This link joins a welding robot's shoulder to its elbow. Datum: the shoulder reducer's output face and axis; "out" is away from the reducer.

- Shoulder output: 134 mm spigot standing 10 mm into the link, twelve M10 on a 102 circle, 8 mm dowel on that circle.
- Elbow output: parallel axis 614 mm up, face 28 mm further out; 94 mm spigot, also 10 mm, nine M8 on a 68 circle, 6 mm dowel. Both sets of screws go in from outside, through 4 mm steel rings 120 and 88 mm across.
- Peak torque 1,884 N·m at the shoulder, 612 at the elbow; swings at 230°/s.
- Inner side, 123 mm up: socket for a 24 mm stop pin, 36 deep, loaded with 20.2 kN.
- A buffered pin on the elbow, 38 mm across at 125 mm radius and 14 to 40 mm out, stands 51° forward of straight up at zero. It must be stopped 3° beyond -85° (forearm down) and +140° (up and back).
- Outer side: cable clamps (M6) at 120 and 520 mm, a cable cover between. An M5 earth screw beside the lower clamp.
- Both reducers are greased, and vent through the middle of their hubs: M10 × 1 taper plugs, from outside. Each hub's inner face has a 4 mm notch for the key that finds the joint's zero.
- Splashes and spatter. 300 a year.

The link swings, so weight counts, and 300 a year suits sand casting: A356 with a cored hollow.

The waist is about 100 × 76 mm with 9 mm walls. Its section modulus is roughly 60 cm³, so the full shoulder peak gives 1,884 / 60 = 31 MPa. A flute along the inner side brings that wall down from 18 to 9 mm. The mould parts lengthwise through the flute and can't draw it, so it takes a core of its own.

Each hub has a 16 mm web between the reducer and an outer pocket, from which the screws go in. Both hubs are milled in one set-up, which keeps the axes parallel. The spigots alone centre the link; each dowel has a radial slot, 0.04 mm wider and 2 mm longer than itself, so it only clocks.

The metal stays solid round the stop socket. A cast ear behind the elbow stops the buffered pin at one end of travel, and the arm's own flank at the other. Two core holes on the outer side are bored for plugs. Clamps and cover get milled pads.

The model, in build123d:

```python
"""Lower arm.

The origin lies on the shoulder's axis, 90 mm from the output face on the reducer's side. y points out, z to the elbow, -x forward; "near" is the inner side, "far" the outer.
J1 is the turning joint of the base, J2 the shoulder, J3 the elbow.
"""

import functools
import math
from bisect import bisect
from itertools import accumulate
from typing import NamedTuple
from build123d import *

PITCH = {3: 0.5, 4: 0.7, 5: 0.8, 6: 1, 8: 1.25, 10: 1.5, 12: 1.75, 16: 2}  # ISO coarse threads
CLEAR = {3: 3.4, 4: 4.5, 5: 5.5, 6: 6.6, 8: 9, 10: 11}  # ISO 273 medium
SMALL_DOWEL = (6, 16)
LARGE_DOWEL = (8, 20)
DOWEL_SLOT = (0.04, 2)  # a slot for a dowel is so much wider and longer than the dowel's size
DRILL_POINT = 140
LEAD_IN = 0.5
STOCK = 3  # machining stock on castings
DRAFT = 1.2
MARK = (4, 2)  # zero notches: width, depth


class Holes(NamedTuple):
    """Like holes in one face; the plane's z points out of the metal."""
    face: Plane
    points: list
    d: float
    depth: float
    kind: str = "drill"  # drill, tap or ream
    sink: tuple = ()  # counterbore: diameter, depth
    fine: float = 0  # pitch of a fine thread
    drilled: float = 0  # depth of the drill before a tap or reamer, where it is not the usual one
    point: float = DRILL_POINT

    @property
    def pitch(self):
        return self.fine or PITCH[self.d]

    @property
    def pilot(self):
        """Diameter and depth of the drill."""
        if self.kind == "tap":
            return round(self.d - self.pitch + 0.01, 1), self.drilled or self.depth + 3 * self.pitch
        return (self.d - 0.2, self.drilled or self.depth + 1) if self.kind == "ream" else (self.d, self.depth)

    def places(self, lift=0):
        return [Location(self.face) * Pos(u, v, lift) for u, v in self.points]


class Seat(NamedTuple):
    """A stepped round seat: (diameter, depth under the face), widest first; stock is cleared above the face."""
    face: Plane
    steps: list
    stock: float = 6


class Mark(NamedTuple):
    """A zero notch along a radius of a face. A key slides into the two notches of a joint when its axis stands at zero."""
    face: Plane
    angle: float
    span: tuple


class Cycloid(NamedTuple):
    """A cycloidal reducer; z = 0 is the output face, the motor is toward +z."""
    output_d: float
    body_d: float
    flange_d: float
    flange: tuple  # from z to z
    height: float
    bore: float
    case_bolts: tuple  # count, circle, thread
    output_bolts: tuple
    ratio: float
    rated: int
    peak: int
    grams: tuple  # output, case, input
    dowel: tuple
    dowel_side: int  # it stands on the output's bolt circle, toward +x or -x

    def dowel_hole(self, face):
        return Holes(face, [(self.dowel_side * self.output_bolts[1] / 2, 0)], self.dowel[0], self.dowel[1] / 2 + 1, "ream")


def up(z, x=0, y=0):
    return Plane((x, y, z), x_dir=(1, 0, 0), z_dir=(0, 0, 1))


def near(y, x=0, z=0):
    return Plane((x, y, z), x_dir=(1, 0, 0), z_dir=(0, -1, 0))


def far(y, x=0, z=0):
    return Plane((x, y, z), x_dir=(1, 0, 0), z_dir=(0, 1, 0))


def rear(x, y=0, z=0):
    return Plane((x, y, z), x_dir=(0, 1, 0), z_dir=(1, 0, 0))


def polar(r, degrees):
    return r * math.cos(math.radians(degrees)), r * math.sin(math.radians(degrees))


def circle(count, pcd, start=None):
    """A bolt circle; without a start angle the holes straddle the x axis."""
    return [polar(pcd / 2, (180 / count if start is None else start) + 360 * k / count) for k in range(count)]


def grid(us, vs):
    return [(u, v) for u in us for v in vs]


LOWER_ARM = 614
J2_REDUCER = Cycloid(134, 156, 189, (24, 44), 68, 38, (16, 174, 8), (12, 102, 10), 129, 784, 1960, (6000, 2850, 450), LARGE_DOWEL, 1)
J3_REDUCER = Cycloid(94, 113, 133, (22, 40), 62, 34, (16, 123, 5), (9, 68, 8), 107.66, 245, 612, (2400, 1350, 480), SMALL_DOWEL, -1)
PLUG_D = 10
PLUG_PITCH = 1
STOP_D = 24
STOP_SUNK = 36
CLAMP_WALL = 3
HARNESS_D = 25


def clamp_reach(d):
    """From a clamp's axis to its screw."""
    return d / 2 + CLAMP_WALL + 5.5


J1_STOP_X, J1_STOP_Z = 186, 147
J1_STOP_SEAT = Seat(up(J1_STOP_Z, J1_STOP_X), [(56, 0)], 3)
J1_SOCKET = Holes(J1_STOP_SEAT.face, [(0, 0)], STOP_D, STOP_SUNK, "ream")
RIM_Z = 272
J2_Y = 90
HEAD_CLAMP = Location((-33, 144, RIM_Z), (0, 0, 30))  # a cable clamp below the shoulder; the arm's clamps copy its screw hole
HEAD_CLAMP_TAP = Holes(Plane(HEAD_CLAMP), [(clamp_reach(HARNESS_D), 0)], 6, 14, "tap")
ARM_ROWS = [  # z, near y, far y, half width, fullness
    (-94, 77, 126, 94, 7), (22, 77, 126, 93, 7), (80, 77, 127, 83, 6), (140, 76, 128, 67, 4.5), (200, 62, 128, 56, 3.2), (260, 52, 128, 51, 2.8),
    (330, 52, 129, 50, 2.8), (420, 68, 139, 51, 2.8), (490, 92, 153, 57, 3.2), (550, 105, 163, 69, 4.5), (608, 105, 165, 80, 7), (LOWER_ARM + 80, 105, 165, 80, 7)]
ARM_HUB_R = (94, 80)
ARM_ROOM = [(152, 86, 119, 55, 3.5), (210, 78, 119, 46, 3), (270, 70, 119, 42, 2.8), (330, 70, 120, 41, 2.8), (420, 85, 130, 42, 2.8), (496, 108, 145, 48, 3)]
ARM_FLUTE = [(140, 60, 14), (200, 53, 17), (260, 44, 17), (330, 44, 17), (420, 59, 17), (490, 81, 17), (545, 89, 14)]  # z, y of its centre, radius
ARM_WINDOWS, CORE_PLUG = ((190, 126), (450, 138)), (45, 11, 1.5)  # core holes on the far side: z, y; their plugs: diameter, height, wall
J3_Y = 118
ARM_FACE_Y = (80, 108)  # machined faces of the two hubs
HUB_WEB = 16
J2_PAD_R = 123
J3_EAR = (138, -21, 110, 146)  # the J3 stop meets it at the rear, and the flank of the arm in front: x and z from J3, y, y
COVER_PAD = (46, 280, 376, 132)  # under the harness cover: half width, z, z, y
CLAMP_PADS = [(38, 108, 132, 132), (38, 508, 532, 165)]  # under the harness clamps
ARM_J2_SEAT = Seat(near(ARM_FACE_Y[0]), [(286, 0), (J2_REDUCER.output_d, J2_Y - ARM_FACE_Y[0])], 8)
ARM_J3_SEAT = Seat(near(ARM_FACE_Y[1], z=LOWER_ARM), [(172, 0), (J3_REDUCER.output_d, J3_Y - ARM_FACE_Y[1])], 8)
ARM_J2_POCKET = Seat(far(J2_Y + HUB_WEB), [(122, 0)], 22)
ARM_J3_POCKET = Seat(far(J3_Y + HUB_WEB, z=LOWER_ARM), [(90, 0)], 33)
J2_OUTPUT_HOLES = Holes(ARM_J2_POCKET.face, circle(*J2_REDUCER.output_bolts[:2]), CLEAR[10], HUB_WEB + 1)
J3_OUTPUT_HOLES = Holes(ARM_J3_POCKET.face, circle(*J3_REDUCER.output_bolts[:2], 0), CLEAR[8], HUB_WEB + 1)
ARM_VENTS = [Holes(pocket.face, [(0, 0)], PLUG_D, 12, "tap", fine=PLUG_PITCH, drilled=HUB_WEB) for pocket in (ARM_J2_POCKET, ARM_J3_POCKET)]
ARM_RECESSES = [Holes(face, [(0, 0)], 17, 5, point=118) for face in (near(J2_Y), near(J3_Y, z=LOWER_ARM))]  # gather the grease at the vents
ARM_DOWELS = J2_REDUCER.dowel_hole(near(J2_Y)), J3_REDUCER.dowel_hole(near(J3_Y, z=LOWER_ARM))
CORE_PLUG_SEATS = [Seat(far(y, z=z), [CORE_PLUG[:2]], 14) for z, y in ARM_WINDOWS]
J2_SOCKET = J1_SOCKET._replace(face=near(ARM_FACE_Y[0], z=J2_PAD_R), drilled=STOP_SUNK, point=118)
ARM_MARKS = Mark(ARM_J2_SEAT.face, 60, (90, 104)), Mark(ARM_J3_SEAT.face, 90, (66, 84))
HARNESS_COVER_POINTS = grid((-38, 38), (-34, 34))
HARNESS_COVER_TAPS = Holes(far(COVER_PAD[3], z=(COVER_PAD[1] + COVER_PAD[2]) / 2), HARNESS_COVER_POINTS, 5, 10, "tap")
ARM_CLAMP_TAPS = [HEAD_CLAMP_TAP._replace(face=far(y, z=(z0 + z1) / 2)) for _, z0, z1, y in CLAMP_PADS]
ARM_EARTH = Holes(ARM_CLAMP_TAPS[0].face, [(-31, 0)], 5, 9, "tap")
FROM_FLOOR = (Align.CENTER, Align.CENTER, Align.MIN)


def rounded(corners):
    """A sketch through corners (u, v) or (u, v, radius)."""
    with BuildSketch() as sketch:
        with BuildLine():
            Polyline(*[c[:2] for c in corners], close=True)
        make_face()
        for u, v, *radius in corners:
            if radius:
                fillet(sketch.vertices().sort_by_distance((u, v, 0))[0], radius[0])
    return sketch.sketch


def panel(width, height, radius, u=0, v=0):
    """A sketch of a rectangle with round corners."""
    with BuildSketch() as sketch:
        with Locations((u, v)):
            RectangleRounded(width, height, radius)
    return sketch.sketch


def chamfered(profile):
    """The corners (r, z) of a closed turned profile whose points are (d, z) or (d, z, chamfer)."""
    points, out = [Vector(p[0] / 2, p[1]) for p in profile], []
    for k, p in enumerate(profile):
        ways = [(points[(k + step) % len(points)] - points[k]).normalized() * p[2] for step in (-1, 1)] if len(p) > 2 else [Vector()]
        out += [(round((points[k] + way).X, 4), round((points[k] + way).Y, 4)) for way in ways]
    return out


def turned(profile):
    """The solid of a closed profile about z."""
    with BuildPart() as part:
        revolve(Plane.XZ * rounded(chamfered(profile)), Axis.Z)
    return part.part


def drafted(sketch, plane, ahead, behind=0, draft=DRAFT, edge=0):
    """A pattern's prism, drafted both ways from the plane; edge rounds its far ends."""
    with BuildPart() as part:
        for amount in (ahead, -behind):
            if amount:
                extrude(plane * sketch, abs(amount), dir=plane.z_dir * math.copysign(1, amount), taper=draft)
        if edge:
            ends = part.faces().filter_by(plane).sort_by(Axis(plane.origin, plane.z_dir))
            fillet((ends[-1].edges() if ahead else []) + (ends[0].edges() if behind else []), edge)
    return part.part


def rod(plane, d, start, end, mode=Mode.ADD):
    """A cylinder on the plane's axis."""
    with Locations(plane.offset(min(start, end))):
        Cylinder(d / 2, abs(end - start), align=FROM_FLOOR, mode=mode)


def block(x, y, z, mode=Mode.ADD):
    """A box between the limits along x, y and z."""
    with Locations((sum(x) / 2, sum(y) / 2, sum(z) / 2)):
        Box(abs(x[1] - x[0]), abs(y[1] - y[0]), abs(z[1] - z[0]), mode=mode)


def drill(*sets):
    for holes in sets:
        d, depth = holes.pilot
        mouth, floor = holes.sink or (holes.d, 0)
        profile = [(0, STOCK + 1), (mouth, STOCK + 1), (mouth, -floor), (holes.d, -floor), (holes.d, -holes.depth), (d, -holes.depth), (d, -depth), (0, -depth - d / 2 / math.tan(math.radians(holes.point / 2)))]
        if not holes.sink:
            profile[:3] = [(0, 0.1), (mouth, 0.1)]
        with Locations(*holes.places()):
            add(turned(list(dict.fromkeys(profile))), mode=Mode.SUBTRACT)


def bore(*seats):
    for seat in seats:
        profile, top = [(0, seat.stock)], seat.stock
        for k, (d, depth) in enumerate(seat.steps):
            profile += [(d + 2 * LEAD_IN, top), (d, top - LEAD_IN)] if k else [(d, top)]
            profile.append((d, top := -depth))
        with Locations(seat.face):
            add(turned(profile + [(0, top)]), mode=Mode.SUBTRACT)


def notch(*marks):
    for face, angle, (inner, outer) in marks:
        with BuildSketch(face.offset(-MARK[1])) as slot:
            with Locations(polar((inner + outer) / 2, angle)):
                SlotCenterToCenter(outer - inner, MARK[0], angle)
        extrude(slot.sketch, MARK[1] + 1, dir=face.z_dir, mode=Mode.SUBTRACT)


def slot_outline(dowel):
    """The sketch of a dowel's slot, which lies along a radius of its face."""
    with BuildSketch(dowel.face) as slot:
        with Locations(*dowel.points):
            SlotOverall(dowel.d + DOWEL_SLOT[1], dowel.d + DOWEL_SLOT[0])
    return slot.sketch


def dowel_slot(*dowels):
    for dowel in dowels:
        extrude(slot_outline(dowel), dowel.depth, dir=-dowel.face.z_dir, mode=Mode.SUBTRACT)


def section(x, y0, y1, z0, z1, n, mid, slope):
    """The outline across X at x: y0 to y1 wide at height mid, z0 to z1 high; n is 2 for an ellipse, 6 nearly square. Both halves lean in by slope, the draft."""
    y, half, edges = (y0 + y1) / 2, (y1 - y0) / 2, []
    for high in (z1 - mid, z0 - mid):
        lean = min(slope * abs(high), 0.6 * half)
        turns = [k * math.pi / 400 for k in range(401)]
        rise = [abs(math.sin(t)) ** (2 / n) if 0 < k < 400 else 0 for k, t in enumerate(turns)]
        fine = [Vector(x, y + (half - lean * r) * math.copysign(abs(math.cos(t)) ** (2 / n), math.cos(t)), mid + high * r) for t, r in zip(turns, rise)]
        run = [0, *accumulate((b - a).length for a, b in zip(fine, fine[1:]))]
        spots = [(bisect(run, s := run[-1] * k / 16) - 1, s) for k in range(1, 16)]
        points = [fine[0], *(fine[i] + (fine[i + 1] - fine[i]) * ((s - run[i]) / (run[i + 1] - run[i])) for i, s in spots), fine[-1]]
        ways = [Vector(0, -lean, way * high).normalized() * (run[-1] / 16) for way in (1, -1)]
        edges.append(Edge.make_spline(points, ways, parameters=list(range(17)), scale=False))
    return Wire(edges)


def barrel_end(row, depth):
    """Rows that close an end as a barrel about Y."""
    x, y0, y1, z0, z1, n, mid = row
    return [(x + depth * (1 - math.sqrt(1 - f * f)), y0, y1, mid + (z0 - mid) * f, mid + (z1 - mid) * f, n, mid) for f in (0.12, 0.2, 0.3, 0.4, 0.5, 0.6, 0.7, 0.8, 0.87, 0.93, 0.97, 0.99, 1)]


def even(rows, count):
    """Rows at even steps, on curves that pass through the given ones and never overshoot them."""
    steps = [math.hypot(b[0] - a[0], max(abs(v - u) for u, v in zip(a[1:5], b[1:5]))) for a, b in zip(rows, rows[1:])]
    rates = [[(v - u) / h for u, v in zip(a, b)] for a, b, h in zip(rows, rows[1:], steps)]
    slopes = [rates[0], *([2 * p * q / (p + q) if p * q > 0 else 0 for p, q in zip(a, b)] for a, b in zip(rates, rates[1:])), rates[-1]]
    out = []
    for i in range(count):
        s, k = i * sum(steps) / (count - 1), 0
        while k < len(steps) - 1 and s > steps[k]:
            s, k = s - steps[k], k + 1
        t, h = s / steps[k], steps[k]
        out.append([(1 + 2 * t) * (1 - t) ** 2 * a + t * (1 - t) ** 2 * h * p + t * t * (3 - 2 * t) * b + t * t * (t - 1) * h * q for a, b, p, q in zip(rows[k], rows[k + 1], slopes[k], slopes[k + 1])])
    return out


def lofted(rows, plane, count, barrels=None, draft=1.5):
    """A smooth solid along the plane's X through rows (x, y0, y1, z0, z1, n, mid), parted at mid; barrels: the radii of its two round ends."""
    if barrels:
        rows = barrel_end(rows[0], barrels[0]) + rows[1:-1] + barrel_end(rows[-1], -barrels[1])[::-1]
    return Solid.make_loft([plane * section(*row, math.tan(math.radians(draft))) for row in even(rows, count)])


ALONG_ARM = Plane((0, 0, 0), x_dir=(0, 0, 1), z_dir=(-1, 0, 0))


def arm_rows(rows):
    return [(z, y0, y1, -half, half, n, 0) for z, y0, y1, half, n in rows]


def arm_ear():
    reach, top, y0, y1 = J3_EAR
    with BuildPart() as part:
        add(drafted(panel(y1 - y0 + 4, 130, 6, (y0 + y1) / 2, top - 65), rear(0, z=LOWER_ARM), reach + 1))
        extrude(near(0, z=LOWER_ARM) * rounded([(30, 0), (reach, 0), (reach, top - 22, 12), (44, top - 112), (30, top - 112)]), 200, dir=(0, 1, 0), mode=Mode.INTERSECT)
    return part.part


@functools.cache
def arm_outside():
    """The lower arm as a solid, parted on the plane of its bow."""
    with BuildPart() as part:
        add(lofted(arm_rows(ARM_ROWS), ALONG_ARM, 44, ARM_HUB_R))
        for (half, z0, z1, y), deep in zip([COVER_PAD, *CLAMP_PADS], (40, 24, 30)):
            add(drafted(rounded([(y - deep, z0, 4), (y + STOCK + 1, z0, 4), (y + STOCK + 1, z1, 4), (y - deep, z1, 4)]), rear(0), half, half, edge=2))
            fillet(part.edges(Select.NEW), 2)
        add(arm_ear())
    return part.part


@functools.cache
def arm_flute():
    return lofted([(z, y - r, y + r, -1.5 * r - 4, 1.5 * r - 4, 2.6, -4) for z, y, r in ARM_FLUTE], ALONG_ARM, 12, draft=0)


@functools.cache
def arm_room():
    with BuildPart() as part:
        add(lofted(arm_rows(ARM_ROOM), ALONG_ARM, 14))
        for seat in CORE_PLUG_SEATS:
            rod(seat.face, CORE_PLUG[0] + 14, -CORE_PLUG[1] - 4, 40, Mode.SUBTRACT)
            rod(seat.face, CORE_PLUG[0] - 2 * STOCK, -CORE_PLUG[1] - 8, 40)
    return part.part


def lift(z):
    return Pos(0, 0, z)


with BuildPart() as part:
    add(arm_outside())
    add(arm_flute(), mode=Mode.SUBTRACT)
    add(arm_room(), mode=Mode.SUBTRACT)
    for half, z0, z1, y in [COVER_PAD, *CLAMP_PADS]:
        block((-half - 5, half + 5), (y, y + 10), (z0 - 2, z1 + 2), Mode.SUBTRACT)
    bore(ARM_J2_SEAT, ARM_J3_SEAT, ARM_J2_POCKET, ARM_J3_POCKET, *CORE_PLUG_SEATS)
    dowel_slot(*ARM_DOWELS)
    drill(J2_OUTPUT_HOLES, J3_OUTPUT_HOLES, *ARM_VENTS, *ARM_RECESSES, J2_SOCKET, HARNESS_COVER_TAPS, *ARM_CLAMP_TAPS, ARM_EARTH)
    notch(*ARM_MARKS)

result = part.part
```
